In thin gas, a cold cathode vacuum gauge may wait long for its first electrons. This part rides on the live anode pin and starts the discharge by a strong local field. It also shades the ceramic behind it from sputtered metal.

- Datum: the earthed pole face. A round recess in it is Ø10 and 2.5 mm deep, with a central Ø5 hole in its floor that leads to the ceramic.
- The Ø1.5 pin runs along the axis. Its free end, tapered to Ø0.7, lies 22.5 mm outside the face. A Ø2 shoulder 1 mm inside the face stops the part.
- The pin carries up to 3.3 kV. The part's narrowest gap to the recess wall must be 0.5 to 2.5 mm.
- Cover at least 80% of the hole's area, counting the pin.
- It is pushed on from the free end with a tube, must stay put in any position, and comes off with tweezers for cleaning.
- High vacuum, 2e-9 mbar; bakes at 150 °C.
- 1,500 a year.

One flat piece can be spring, points and shade together. I laser cut it from 0.4 mm hard 301 strip, which is springy and bears the bake; 1,500 a year would not pay for a die.

Four sharp tips concentrate the field. They reach Ø8, so they stand 1 mm from the Ø10 wall. Diameters set this gap, so a small error in height does not change it.

The Ø7 ring is slit, and each end carries a half disc. As cut, the discs sit 0.3 mm too close for the pin, which springs them apart. That takes 0.3 x 190,000 x 0.00417 / (π x 3.25³) = 2.2 N, and bends the 0.5 mm web to 2.2 x 3.25 / (0.4 x 0.5² / 6) = 430 MPa, which hard 301 bears.

The discs are Ø5.2, to overlap the Ø5 hole. On the pin their gap is 0.7 mm, leaving 0.7 x 3.5 = 2.5 of 19.6 mm² open, so about 87% is covered.

The model, in CadQuery:

```python
"""Ignition aid. Drawn as cut: the pin springs the half discs apart by AID_GRIP.

The pin's axis is Z, which points into the recess; z = 0 is the side towards the pin's free end,
0.6 mm inside the pole face once fitted.
"""

import cadquery as cq

AID_ROOM_D = 10
PATTERN_START = 45
PIN_D = 1.5
AID_T, AID_D, AID_WEB, AID_SLIT, AID_GRIP = 0.4, 7, 0.5, 0.4, 0.3
AID_TIPS, AID_TIP_R = 4, 0.5
AID_GAP = 1

inner = AID_D / 2 - AID_WEB

# spring ring and tips
tips = (
    cq.Workplane("XY")
    .polarArray(AID_ROOM_D / 2 - AID_GAP - AID_TIP_R, PATTERN_START, 360, AID_TIPS)
    .polygon(3, 2 * AID_TIP_R)
    .extrude(AID_T)
)
ring = (
    cq.Workplane("XY")
    .circle(AID_D / 2)
    .circle(inner)
    .extrude(AID_T)
    .union(tips)
    .cut(cq.Workplane("XY").box(AID_D, AID_SLIT, AID_T, centered=(False, True, False)))
)

# half discs, each on a bridge to one end of the ring
bridge = cq.Workplane("XY").box(
    inner + AID_WEB / 2, AID_SLIT + 3 * AID_WEB, AID_T, centered=(False, True, False)
)
pin = cq.Workplane("XY").center(0, -AID_GRIP / 2).circle(PIN_D / 2).extrude(AID_T)
upper = (
    cq.Workplane("XY")
    .box(2 * AID_D, AID_D, AID_T, centered=(True, False, False))
    .translate((0, AID_SLIT / 2, 0))
)
half = (
    cq.Workplane("XY")
    .circle(inner - AID_SLIT)
    .extrude(AID_T)
    .union(bridge)
    .cut(pin)
    .intersect(upper)
)

result = ring.union(half).union(half.mirror("XZ"))
```
